Design the output shaft of a small servo, with its gear. Heights are from the gear deck, in mm; 50,000 a year; greased.

- Bearings: bronze bush, 2 bore, z -3 to 0; ball bearing 4 x 8 x 3, z 10.15 to 13.15.
- Driver: 11 teeth, module 0.3, 20°, shift +0.5, 6.0 away toward +x, up to z 9.1. Its 9.0 wheel fills z 4.6 to 5.9.
- Housing: radius 4.7, ceiling z 9.4.
- Potentiometer: grips a 2 mm D shaft, flat 0.5 from the axis toward +x, z -6.45 to -3.3.
- Stops: two deck blocks, z 0 to 2.2, from radius 2.75 outward, for a 1.4 thick arm that points to -x at neutral and turns 95° each way.
- Arm fitting: 25-tooth spline, 3.9 across, 3 long, top at z 18, M2 thread.

Stall is 0.31 N m, with a side pull of up to 44 N at z 18.6. The bush then takes up to 47 N.

Gear, stop arm, potentiometer drive and spline must keep one angle to each other, so they are one piece. Metal injection moulding in 42CrMo4 gives that shape without joints.

The centres call for 29 teeth. The wheel is 3 mm thick, from z 6.1, just above the driver's own wheel. That wheel comes within 1.5 mm of the axis, so the spindle beside it is 2.6 mm across. With 47 N at the bush, bending gives 47 x 7.6 / 1.73 = 206 MPa, which the steel bears.

A fin 1.4 mm thick and 4.3 mm long runs down the spindle to meet the blocks. At neutral it points away from the driver.

A 4.8 mm shoulder locates the ball bearing. Its 4.006 mm seat and the 1.98 mm journal are ground in one holding, so that they run true. The journal continues into the flatted tail. The M2 thread is 4.2 mm deep and tapped before hardening.

CAD program (build123d, mm):

```python
"""Output gear. Its origin is on the axis, in the underside of the wheel: z 6.1 in the brief."""

from math import acos, cos, pi, radians, sin, tan
from build123d import *

LEAD_IN = 0.3
MESH_4 = (0.3, 11, 29)
SHIFT = 0.5
BACKLASH = 0.015
TOPPED = 0.1  # modules taken off the pinions' tips, to leave them a land
TIP_ROOM = 0.2
THRUST_GAP = 0.05
OUT_Z = 25.1
WHEEL_4_H = 3
BEARING_H = 3
BEARING_AT = 4.05
SHOULDER_D = 4.8
BEARING_SHAFT = 4.006
SPINDLE_D, JOURNAL_D, TAIL_FLAT, TAIL_L, TAIL_END = 2.6, 1.98, 0.5, 3, -12.3  # the flatted tail is a 2 mm D shaft for the potentiometer
SPLINE_MODULE, SPLINE_TEETH, SPLINE_SHIFT, SPLINE_ANGLE = 0.15, 25, -0.5, 30  # 25-tooth micro servo spline, 3.9 across
SPLINE_L = 3
OUT_H = 11.9
TAP_D, TAP_PITCH, TAP_DEPTH, TAP_DRILL_DEPTH = 2, 0.4, 4.2, 5
FIN_R, FIN_T = 4.3, 1.4  # the stop fin, along the spindle
BOARD_Z = 2.1
BOARD_T = 0.8
MOTOR_L = 15
INSULATOR_T = 0.2
BOARD_TOP = BOARD_Z + BOARD_T
DECK_UNDER, DECK_T = BOARD_TOP + INSULATOR_T + MOTOR_L, 0.9
DECK_Z = DECK_UNDER + DECK_T
HANGING = (Align.CENTER, Align.CENTER, Align.MAX)


def level(z):
    return Plane.XY.offset(z)


def polar(r, angle):
    return r * cos(angle), r * sin(angle)


def tip_d(module, teeth, shift):
    return module * (teeth + 2 + 2 * shift - (2 * TOPPED if shift > 0 else 0))


def wheel(mesh):
    return mesh[0], mesh[2], -SHIFT


def toothed(module, teeth, shift, pressure_angle=20, thinned=BACKLASH, tip_room=0):
    """Outline of an involute spur gear with a tooth on +X and rounded roots."""
    alpha, pitch = radians(pressure_angle), 2 * pi / teeth
    tip = tip_d(module, teeth, shift) / 2 + tip_room
    root = module * (teeth / 2 + shift - 1.25) + tip_room
    heel = root + 0.25 * module
    base = module * teeth / 2 * cos(alpha)
    at_base = (module * (pi / 2 + 2 * shift * tan(alpha)) - thinned) / (module * teeth) + tan(alpha) - alpha
    start = max(base, heel)
    flank = []
    for share in (0, 0.15, 0.4, 0.7, 1):
        r = start + share * (tip - start)
        roll = acos(base / r)
        flank.append((r, at_base - tan(roll) + roll))
    foot, land = flank[0][1], flank[-1][1]
    with BuildSketch() as outline:
        with BuildLine():
            for k in range(teeth):
                a = k * pitch
                for side in (-1, 1):
                    Spline([polar(r, a + side * half) for r, half in flank])
                    if heel < base:
                        Line(polar(heel, a + side * foot), polar(base, a + side * foot))
                ThreePointArc(polar(tip, a - land), polar(tip, a), polar(tip, a + land))
                ThreePointArc(polar(heel, a + foot), polar(root, a + pitch / 2), polar(heel, a + pitch - foot))
        make_face()
    return outline.sketch


def spline(play=0):
    return toothed(SPLINE_MODULE, SPLINE_TEETH, SPLINE_SHIFT, SPLINE_ANGLE, -play, play)


def drill_point(d):
    return d / 2 / tan(radians(59))


def output_blank(stock=0):
    """The output gear before drilling, with that much grinding stock on journal and bearing seat."""
    journal_r, seat_r, seat_top = JOURNAL_D / 2 + stock, BEARING_SHAFT / 2 + stock, BEARING_AT + BEARING_H
    neck_r, thrust = tip_d(SPLINE_MODULE, SPLINE_TEETH, SPLINE_SHIFT) / 2 + 0.01, DECK_Z + THRUST_GAP - OUT_Z
    with BuildPart() as gear:
        # Tail, journal, spindle, shoulder, bearing seat and neck
        with BuildSketch(Plane.XZ):
            Polygon((0, TAIL_END), (journal_r - LEAD_IN, TAIL_END), (journal_r, TAIL_END + LEAD_IN), (journal_r, thrust), (SPINDLE_D / 2, thrust), (SPINDLE_D / 2, 0),
                    (SHOULDER_D / 2, 0), (SHOULDER_D / 2, BEARING_AT), (seat_r, BEARING_AT), (seat_r, seat_top), (neck_r, seat_top + LEAD_IN),
                    (neck_r, OUT_H - SPLINE_L), (0, OUT_H - SPLINE_L), align=None)
        revolve(axis=Axis.Z)
        extrude(toothed(*wheel(MESH_4)), WHEEL_4_H)
        extrude(level(OUT_H - SPLINE_L) * spline(), SPLINE_L)
        # Lead-in on the spline
        with BuildSketch(Plane.XZ):
            Polygon((neck_r - LEAD_IN, OUT_H), (neck_r, OUT_H - LEAD_IN), (neck_r, OUT_H), align=None)
        revolve(axis=Axis.Z, mode=Mode.SUBTRACT)
        # Stop fin, away from the other gears at neutral
        Box(FIN_R, FIN_T, OUT_Z - DECK_Z - TIP_ROOM, align=(Align.MAX, Align.CENTER, Align.MAX))
        with Locations((TAIL_FLAT, 0, TAIL_END)):
            Box(SPINDLE_D, SPINDLE_D, TAIL_L, align=(Align.MIN, Align.CENTER, Align.MIN), mode=Mode.SUBTRACT)
    return gear.part


core = TAP_D - TAP_PITCH
with BuildPart() as gear:
    add(output_blank())
    # M2 thread for the horn screw
    with Locations((0, 0, OUT_H)):
        CounterBoreHole(core / 2, TAP_D / 2, TAP_DEPTH, TAP_DRILL_DEPTH)
    with Locations((0, 0, OUT_H - TAP_DRILL_DEPTH)):
        Cone(0, core / 2, drill_point(core), align=HANGING, mode=Mode.SUBTRACT)

result = gear.part
```
